A wheeled robot table has a welded frame under its steel top. This part is the frame's front member, and also its rear one.

- The frame is 825 mm long outside. At each end the rail meets a 50 mm square side rail, whose end is cut at 45°.
- Two 50 mm square legs stand under it, centred 25 and 547 mm from the table's left end. The rest overhangs.
- A 50 mm square cross rail butts on its inner face at 547 mm.
- The rear member carries an M6 screw hook for a spare cable, on its inner face at mid-height, 400 mm from the table's left end.
- A hard stop of the robot puts 1,200 N on the member, up or down, 705 mm from the left end.
- Indoor use. 80 a year.

The overhang decides the section. From the leg's outer face at 572 mm to the load is 133 mm, so the moment is 1,200 × 133 = 159,600 N mm. A 50 × 4 mm square tube has a section modulus of about 10,000 mm³ and sees 16 MPa, far below the 235 MPa yield of S235. It also matches the legs and side rails, so all the faces lie flush for welding.

The tube is sawn to length with a 45° mitre at both ends, 825 mm on the outer side and 725 mm on the inner. The frame's corners then close without caps.

One drawing serves front and rear, because the rear rail is turned end for end. Its M6 thread therefore lies 425 mm from the rail's own start. The 4 mm wall gives it four turns, enough for a cable hook. On the front rail the thread stays unused.

The model, in FreeCAD:

```python
"""Long rail."""

import FreeCAD as App
import Part
from FreeCAD import Vector

TABLE_W = 825
FRAME = (50, 4, 6)  # square tube: side, wall, corner radius
HANK_X = 400
HANK_HOOK = (6, 72, 20)


def rounded_bar(side, radius, length):
    """A square bar from 0 along X, with its long edges rounded."""
    bar = Part.makeBox(length, side, side, Vector(0, -side / 2, -side / 2))
    return bar.makeFillet(radius, [e for e in bar.Edges if abs(e.BoundBox.XLength - length) < 0.01])


side, wall, radius = FRAME
piece = rounded_bar(side, radius, TABLE_W).cut(rounded_bar(side - 2 * wall, radius - wall, TABLE_W))

# both ends are cut at 45 degrees, short on the +Y side
mitred = Part.Face(Part.makePolygon([
    Vector(-side / 2, -side, -side),
    Vector(TABLE_W + side / 2, -side, -side),
    Vector(TABLE_W - 1.5 * side, side, -side),
    Vector(1.5 * side, side, -side),
    Vector(-side / 2, -side, -side),
])).extrude(Vector(0, 0, 2 * side))
piece = piece.common(mitred)

# threaded hole on the middle line of the +Y wall
hole = Part.makeCylinder(HANK_HOOK[0] / 2, 3 * wall, Vector(TABLE_W - HANK_X, side / 2 - 2 * wall, 0), Vector(0, 1, 0))
piece = piece.cut(hole)

result = piece
Part.show(result)
```
